Grippers bolt to this plate under a robot's wrist; a reducer turns it. Heights run down from the reducer's output face.

Reducer side:
- Output disc 70 mm across, with an O-ring of 34 mm bore in its face.
- Six M5 threads on a 52 mm circle, at ±16° from 30°, 150° and 270°. A 6 mm pin hole on the same circle at 90° sets the angle.
- The fixed case, 95 mm across, begins 4 mm above the output face.
- Grease inside the O-ring must be drainable from below.

Gripper side:
- Face 10 mm down, flat, nothing standing out.
- Ten M6 threads on a 122 mm circle, a 6 mm centre hole, and a 6 mm clocking hole on that circle. A zeroing pin passes through the latter.

Loads: 981 N acting 150 mm off the axis, and 99 N m of torque. Splashes. 300 a year.

It is a disc with threads near its rim, so it is turned from C45 bar and then drilled and milled. Steel lets M6 threads hold in only 8 mm of plate.

The disc is 136 mm across, which leaves 4 mm outside the M6 holes. An 80 mm hub on top has a 3 mm deep, 70 mm recess that centres the output disc and stays 1 mm below the fixed case.

The M5 heads must not stand out of the gripper's face. Three slots, 11 mm wide and 5.5 mm deep, take them in pairs and leave 4.5 mm under the heads. The offset load is 147 N m; with the weight itself, it puts about 2 kN on the worst screw, well under a preload of about 10 kN.

The ten threads start at 18°, so the clocking hole at 0° falls midway between two. The angle pin has a 5 mm shank in a through hole; its 6 mm head can't drop out. A shallow recess inside the O-ring leads grease to an M6 drain plug.

The model, in CadQuery:

```python
"""Tool flange. z runs up from the gripper's face; the reducer's output face lies at z = 10."""

import math
import cadquery as cq

LEAD = 0.8  # lead-in chamfer
POINT = 140  # drills' point angle
CORE_LEAD = 0.4  # chamfer at the mouth of a reamed hole
CLEAR = 5.5
DOWEL = 6
FLANGE_PIN_SHANK = 5  # the tool flange's pin stands in a through hole, so its head is wider than its shank, and can't drop out
RV_CRANKS, RV_POSTS = (90, 210, 330), (30, 150, 270)  # degrees
CARRIER, OUT_PCD, OUT_SPREAD = 70, 52, (-16, 16)
FLANGE_D, FLANGE_THICK, FLANGE_HUB, FLANGE_SEAT, FLANGE_PCD, FLANGE_HOLES = 136, 8, (80, 13), 10, 122, 10
FLANGE_POCKET = (11, 5.5)
FLANGE_DRAIN, FLANGE_RECESS = (0, -11), (29, 1.5)


def polar(radius, angle):
    return radius * math.cos(math.radians(angle)), radius * math.sin(math.radians(angle))


def turned(profile, x=0, y=0):
    """A solid of revolution about a vertical axis, from points (radius, z)."""
    return cq.Workplane("XZ", origin=(x, y, 0)).polyline(profile).close().revolve(360, (0, 0, 0), (0, 1, 0))


def reamed(point, d, depth):
    r = d / 2
    return turned([(0, 0), (r + CORE_LEAD, 0), (r, CORE_LEAD), (r, depth), (0, depth)], *point)


plate = cq.Workplane("XY").circle(FLANGE_D / 2).extrude(FLANGE_THICK).edges("%CIRCLE").chamfer(LEAD)
seat = cq.Workplane("XY").workplane(offset=FLANGE_SEAT).circle(CARRIER / 2).extrude(FLANGE_HUB[1] - FLANGE_SEAT)
hub = (
    cq.Workplane("XY")
    .circle(FLANGE_HUB[0] / 2)
    .extrude(FLANGE_HUB[1])
    .cut(seat)
    .faces(">Z")
    .edges()
    .chamfer(0.5)
)
recess = (
    cq.Workplane("XY")
    .workplane(offset=FLANGE_SEAT - FLANGE_RECESS[1])
    .circle(FLANGE_RECESS[0] / 2)
    .extrude(FLANGE_RECESS[1])
)

# pockets for the heads of the carrier screws, two to a slot
spread = math.radians(OUT_SPREAD[1])
pockets = (
    cq.Workplane("XY")
    .polarArray(OUT_PCD / 2 * math.cos(spread), RV_POSTS[0], 360, len(RV_POSTS))
    .slot2D(OUT_PCD * math.sin(spread) + FLANGE_POCKET[0], FLANGE_POCKET[0], 90)
    .extrude(FLANGE_POCKET[1])
)
carrier_screws = (
    cq.Workplane("XY")
    .pushPoints([polar(OUT_PCD / 2, post + a) for post in RV_POSTS for a in OUT_SPREAD])
    .circle(CLEAR / 2)
    .extrude(FLANGE_SEAT)
)

tool_screws = (
    cq.Workplane("XY")
    .polarArray(FLANGE_PCD / 2, 180 / FLANGE_HOLES, 360, FLANGE_HOLES)
    .circle(6 / 2)
    .extrude(FLANGE_THICK)
)
drain_plug = cq.Workplane("XY").center(*FLANGE_DRAIN).circle(6 / 2).extrude(FLANGE_SEAT - FLANGE_RECESS[1])

# the centre hole is blind: its drill runs 1 deeper than the reamer
drill = (DOWEL - 0.2) / 2
centre = reamed((0, 0), DOWEL, 5).union(
    turned([(0, 0), (drill, 0), (drill, 6), (0, 6 + drill / math.tan(math.radians(POINT / 2)))])
)
clocking_hole = reamed((FLANGE_PCD / 2, 0), DOWEL, FLANGE_THICK)  # with the centre hole it locates the gripper
dowel = reamed(polar(OUT_PCD / 2, RV_CRANKS[0]), FLANGE_PIN_SHANK, FLANGE_SEAT)

result = (
    plate.union(hub)
    .cut(recess)
    .cut(pockets)
    .cut(tool_screws)
    .cut(centre)
    .cut(clocking_hole)
    .cut(drain_plug)
    .cut(carrier_screws)
    .cut(dowel)
)
```
